- Job: take the last play out of a drone's arm tube where it leaves the centre body. The tube is already bolted inside; at full thrust it carries 93 N m here.
- Datum: the body's outer face, outward positive, on the tube's axis.
- Tube: 35 mm outside, runs right through.
- Body, in two halves that close round the part: a groove 42.2 mm across from -5.5 to -2.5 mm, then a 39.2 mm hole out to the face.
- A key in the body, 2.4 mm wide, reaches in to 18.1 mm from the axis, from -6.5 to -0.6 mm.
- A hand-tightened cap: M42x1.5 thread starting at 1 mm, and an inner cone of 12 degrees to the axis, 40 mm across at 13 mm and narrowing outward. It can advance 1 mm more.
- Outdoors, with spray and dust.
- 2,400 a year.

The part has to squeeze a tube evenly and let go again, so it is a slit collet. Acetal slides under the cap's cone without galling and bends without cracking. It is turned from bar, because bore, thread and cone must share one axis, and then slit.

The bore is 35 mm, the tube's own size. A 4 mm slit runs the whole length, so the ring can close, and it leaves 0.8 mm on each side of the key that stops it turning. At the back a 42.2 mm flange, 2.9 mm thick, fills the body's groove, and a 39 mm waist passes the wall with 0.1 mm of play all round. The same play round the flange, at 42 mm, would defeat the job: the cap squeezes the bush on the tube but stays off the body, so tube and bush could still shift together by 0.1 mm each way before the bush bears. At the groove's own size, the body's halves close on the flange as they close on the tube, and the slit lets it follow.

Outside, 9 mm of M42x1.5 takes the cap, and the nose tapers at 12 degrees to match it. The cap's last 1 mm of travel can close the nose by 2 x tan 12° = 0.43 mm in diameter. For the whole ring to close as far, the slit must narrow by π x 0.43 = 1.35 mm, and beside the key it has 4 - 2.4 = 1.6 mm to give. A 3 mm slit would have only 0.6 mm, and the keyed end would stop after 0.6 / π = 0.19 mm.

The part in CadQuery (millimetres):

```python
"""Root bush. A slit collet. Its flange lies behind the body's wall, and its slit on the body's key.
z runs outward along the tube's axis from the body's centre; the body's outer face is at z = 165."""

import math
import cadquery as cq

TUBE_D = 35
NECK_D = 42
NECK_WAIST = 39
NECK_GROOVE = 42.2  # the body's groove, which the flange fills
NECK_FLANGE, NECK_THREAD, NECK_SLIT = (159.5, 162.4), (167, 176), 4  # the slit can narrow by 1.6 beside the body's key
COLLET, COLLET_R, COLLET_ANGLE = (178, 182.5), 20, 12  # the bush's nose, which the cap closes on the tube


def tan(degrees):
    return math.tan(math.radians(degrees))


def collet_r(x):
    return COLLET_R - (x - COLLET[0]) * tan(COLLET_ANGLE)


def root_bush_profile():
    """(radius, distance from the body's centre) round the outside, from the nose."""
    (back, front), (start, end), r = NECK_FLANGE, NECK_THREAD, NECK_D / 2
    return [
        *((collet_r(x), x) for x in COLLET[::-1]),
        (COLLET_R, end),
        (r, end - 1),
        (r, start),
        (NECK_WAIST / 2, start),
        (NECK_WAIST / 2, front),
        (NECK_GROOVE / 2, front),
        (NECK_GROOVE / 2, back),
    ]


def bush(profile, bore):
    return (
        cq.Workplane("XZ")
        .polyline([(bore / 2, profile[0][1]), *profile, (bore / 2, profile[-1][1])])
        .close()
        .revolve(360, (0, 0, 0), (0, 1, 0))
    )


slit = cq.Workplane("XY", origin=(0, 0, NECK_FLANGE[0])).box(
    NECK_D, NECK_SLIT, COLLET[1] - NECK_FLANGE[0], centered=(False, True, False)
)

result = bush(root_bush_profile(), TUBE_D).cut(slit)
```
